Through the front panel of a plasma cutter, one piece must carry both the torch's air, at up to 6 bar and nowhere under 3 mm bore, and its 40 A arc current at 30% duty. It sits in an insulating bush whose front face is the datum: a hexagonal pocket, 17.6 mm across flats and 12 mm deep, then a 12.2 mm bore. The insulators end 33 mm behind the datum; there two M12 x 1 nuts, 6 mm thick, clamp a 1.2 mm cable lug. Behind them a G1/8 female hose fitting, 8 mm deep, screws on. In front, the torch's hose comes with an M16 x 1.5 nut and a 60° cone, 11 mm across, tightened by hand with 4 N m. Yearly number: 4,000.

Current, air and a threaded seat in one piece point to free-cutting brass. I start from 17 mm hexagon bar, so the 12 mm long hexagon that stops it turning in the bush needs no milling.

The nose stands 12 mm out, with M16 x 1.5 outside and the 60° seat sunk into its mouth. The M12 stud reaches 47.5 mm back: 33 mm of insulators and 13.2 mm of nuts and lug leave 1.3 mm over. Only its last 18 mm are threaded. A 7 mm G1/8 stub follows for the hose fitting.

A 5 mm bore runs right through, well over the 3 mm asked. Round it the M12 thread still has about 70 mm² of brass, ample for 40 A. The nose is finished in the second chucking, so seat and thread are cut together.

The model, in build123d:

```python
"""Torch outlet. It carries air and the electrode's current: M16 x 1.5 with a 60 degree seat outside, M12 x 1 and G1/8 inside. z = 0 is the bush's face."""

from math import cos, radians, sin, tan
from build123d import *

RUN_OUT = 2
G18 = 9.73
G18_PITCH = 0.907
STUD_AF = 17
STUD_HEX_L = 12
STUD_THREAD = 12
OUTLET_THREAD, OUTLET_PITCH, OUTLET_NOSE, OUTLET_CONE_D, OUTLET_BORE = 16, 1.5, 12, 11, 5  # M16 x 1.5 air and power outlet
OUTLET_TAIL = 47.5
HOSE_STUB_L = 7
X, Y, Z = Vector(1, 0, 0), Vector(0, 1, 0), Vector(0, 0, 1)
CUT = Mode.SUBTRACT
STANDING = (Align.CENTER, Align.CENTER, Align.MIN)


def outline(points, plane=Plane.XY):
    """A closed outline; a corner (u, v, r) is rounded to r."""
    with BuildSketch(plane) as sketch:
        Polygon(*[p[:2] for p in points], align=None)
        for u, v, r in (p for p in points if len(p) == 3):
            fillet(sketch.vertices().sort_by_distance((u, v, 0))[0], r)
    return sketch.sketch


def polar(r, angle):
    return r * cos(radians(angle)), r * sin(radians(angle))


def flats(across, sides=6, turn=0):
    """The corners of a regular polygon, by its size across flats."""
    return [polar(across / 2 / cos(radians(180 / sides)), turn + 360 * k / sides) for k in range(sides)]


def prism(points, axis, start, end, mode=Mode.ADD, draft=0):
    """Extrudes an outline along "x" (points are y, z), "y" (x, z) or "z" (x, y)."""
    plane, way = {"x": (Plane.YZ.offset(start), X), "y": (Plane.XZ.offset(-start), Y), "z": (Plane.XY.offset(start), Z)}[axis]
    way = way if end > start else -way
    face = outline(points, plane).face()
    extrude(face if face.normal_at().dot(way) > 0 else -face, abs(end - start), taper=draft, mode=mode)


def turned(points, mode=Mode.ADD):
    """Revolves a half section of (radius, z) about z."""
    revolve(outline(points, Plane.XZ), Axis.Z, mode=mode)


def threaded(d, pitch, tip, shoulder):
    """The corners of an outside thread, from its chamfered tip to the relief at its shoulder."""
    way, lead = 1 if shoulder > tip else -1, round(0.7 * pitch, 1)
    end = shoulder - way * round(RUN_OUT * pitch, 1)
    return [(d / 2 - lead, tip), (d / 2, tip + way * lead), (d / 2, end), (d / 2 - lead, end), (d / 2 - lead, shoulder)]


def at(point, way=Z, across=None):
    """The place whose z runs along way, and whose x along across."""
    way = Vector(way).normalized()
    return Plane(origin=Vector(point), x_dir=across or (Y if abs(way.X) > 0.999 else X - way * way.X), z_dir=way).location


def rod(d, start, length, way=Z, mode=Mode.ADD, draft=0):
    """A round boss or pin from start (a point, or a height on the axis) along way."""
    with Locations(at((0, 0, start) if isinstance(start, (int, float)) else start, way)):
        if draft:
            Cone(d / 2, d / 2 - length * tan(radians(draft)), length, align=STANDING, mode=mode)
        else:
            Cylinder(d / 2, length, align=STANDING, mode=mode)


def drill(d, start, depth, way=Z, draft=0):
    rod(d, start, depth, way, CUT, draft)


r, tail, stub = STUD_THREAD / 2, -OUTLET_TAIL, -OUTLET_TAIL - HOSE_STUB_L
with BuildPart() as part:
    turned([(0, OUTLET_NOSE), *threaded(OUTLET_THREAD, OUTLET_PITCH, OUTLET_NOSE, 0), (r, 0), (r, tail + 0.7), (r - 0.7, tail),
            *threaded(G18, G18_PITCH, stub, tail)[::-1], (0, stub)])
    prism(flats(STUD_AF), "z", -STUD_HEX_L, 0)
    drill(OUTLET_BORE, stub, OUTLET_NOSE - stub)
    drill(OUTLET_CONE_D, OUTLET_NOSE, 6, -Z, draft=30)

result = part.part
```
